Eight posts hold the two decks of a quadcopter 35 mm apart, and at 80,000 a year they must be simple. An M3 screw enters each end on the axis, reaching up to 8 mm in from the lower face and 6 mm from the upper. Two of the posts are gripped by soft sleeves with a 4.8 mm bore, and two stand beside a camera plate whose face is 3.5 mm from their axis. That plate is clamped between the decks with only 0.04 mm of squeeze, so the length matters; in a hard climb the battery presses the upper deck down with 73 N.

A plain round post, turned from 5 mm bright bar of 6061-T6, serves all eight places. That diameter stretches the 4.8 mm sleeves by 4%, so they grip, and leaves 1 mm to the camera plate.

The weakest section is round the thread at the chamfered ends, a ring 4.6 mm outside and 3 mm inside with 9.6 mm² of metal. If one post took the whole 73 N it would carry 8 MPa.

Both ends are alike, so it can't be fitted the wrong way up. Each is drilled 12 mm deep and threaded for 9 mm, which takes the 8 mm screw with room for the tap to run out; 11 mm in the middle stays solid. The ends are faced to 35 mm, because a post slightly too long would leave the camera plate loose. A 0.2 mm chamfer breaks the edges and leaves three quarters of the face to bear on the decks.

The model, in OpenSCAD:

```openscad
// Post.

$fn = 96;

post_d = 5;
post_h = 35;
post_chamfer = 0.2;
post_thread = 9;
post_drilled = 12;
m3 = 3;
m3_tap_drill = 2.5;
eps = 0.01;

module chamfered_rod(d, h, c) {
    r = d / 2;
    rotate_extrude()
        polygon([[0, 0], [r - c, 0], [r, c], [r, h - c], [r - c, h], [0, h]]);
}

module tapped_hole() {
    translate([0, 0, -eps]) {
        cylinder(d = m3, h = post_thread + eps);
        cylinder(d = m3_tap_drill, h = post_drilled + eps);
    }
}

module post() {
    difference() {
        chamfered_rod(post_d, post_h, post_chamfer);
        tapped_hole();
        translate([0, 0, post_h]) mirror([0, 0, 1]) tapped_hole();
    }
}

post();
```
